- Job: holds a flat-backed emergency stop box on a round post, where a helper in front of the machine can hit it.
- Datum: the post's axis, at the height of the box's middle.
- Post: 63.5 mm in diameter, upright, with M6 threads 22 mm above and 22 mm below the datum, facing the box.
- Box: 85 × 85 mm. Two M4 screws come through it from the front, one 28 mm to the right, as seen from there, and 34 mm up, the other diagonally opposite.
- Load: a palm's blow toward the post, also near the box's edge, where it tries to roll the box round the post.
- Room: the next fittings on the post begin 80 mm below and 115 mm above the datum.
- Wiped with disinfectant. 40 a year.

The bracket turns a round post into a flat seat that does not rock. One block with a 63.5 mm hollow does this. The hollow is 8 mm deep, so the post supports the bracket over a band 42 mm wide against a straight blow. It does not keep the bracket from rolling, as a round hollow can turn on a round post: friction aside, the two post screws alone carry a blow near the box's edge. Taking 500 N at the very edge, 42.5 mm from the post's axis, they hold 500 × 42.5 / 31.75 = 670 N across them, or 335 N each. Each presses on 8.1 mm of plastic with 335 / (6 × 8.1) = 7 MPa, far below the 45 MPa or so that PA12 stands.

At 40 a year a mould would not pay, and PA12 printed from powder needs none. The block is 72 mm wide, 85 mm high and 22 mm deep, with 14 mm of material left at the post's crown.

Two M6 button-head screws go into the post. Head and washer are 4.9 mm high together and sit in 13 mm recesses, 5.9 mm deep, so the box's back lies flat over them; a cap head, 6 mm high, would hold it off. The box's own screws need threads in plastic; two 5 mm holes, 10 mm deep, take heat-set M4 inserts. They lie out at the sides, where the block has its full depth.

The model, in CadQuery:

```python
"""Stop bracket. Sits on the post, which lies along Y here."""

import cadquery as cq

LEFT, RIGHT = 1, -1
SIDES = {LEFT: "left", RIGHT: "right"}
CLEAR = {3: 3.4, 4: 4.5, 5: 5.5, 6: 6.6, 8: 9, 10: 11, 12: 13.5, 16: 17.5}
POST_D = 63.5
STOP_BOX = 85
STOP_BRACKET = 22

front = POST_D / 2 + STOP_BRACKET - 8
post = cq.Workplane("XZ").circle(POST_D / 2).extrude(STOP_BOX / 2, both=True)
bracket = (
    cq.Workplane("XY", origin=(0, 0, front - STOP_BRACKET))
    .rect(72, STOP_BOX)
    .extrude(STOP_BRACKET)
    .edges("|Z")
    .fillet(8)
    .cut(post)
    .faces(">Z")
    .workplane(origin=(0, 0, front))
    .pushPoints([(0, s * 22) for s in SIDES])
    .cboreHole(CLEAR[6], 13, 5.9)
    .faces(">Z")
    .workplane(origin=(0, 0, front))
    .pushPoints([(s * 28, s * 34) for s in SIDES])
    .hole(5, 10)
)

result = bracket
```
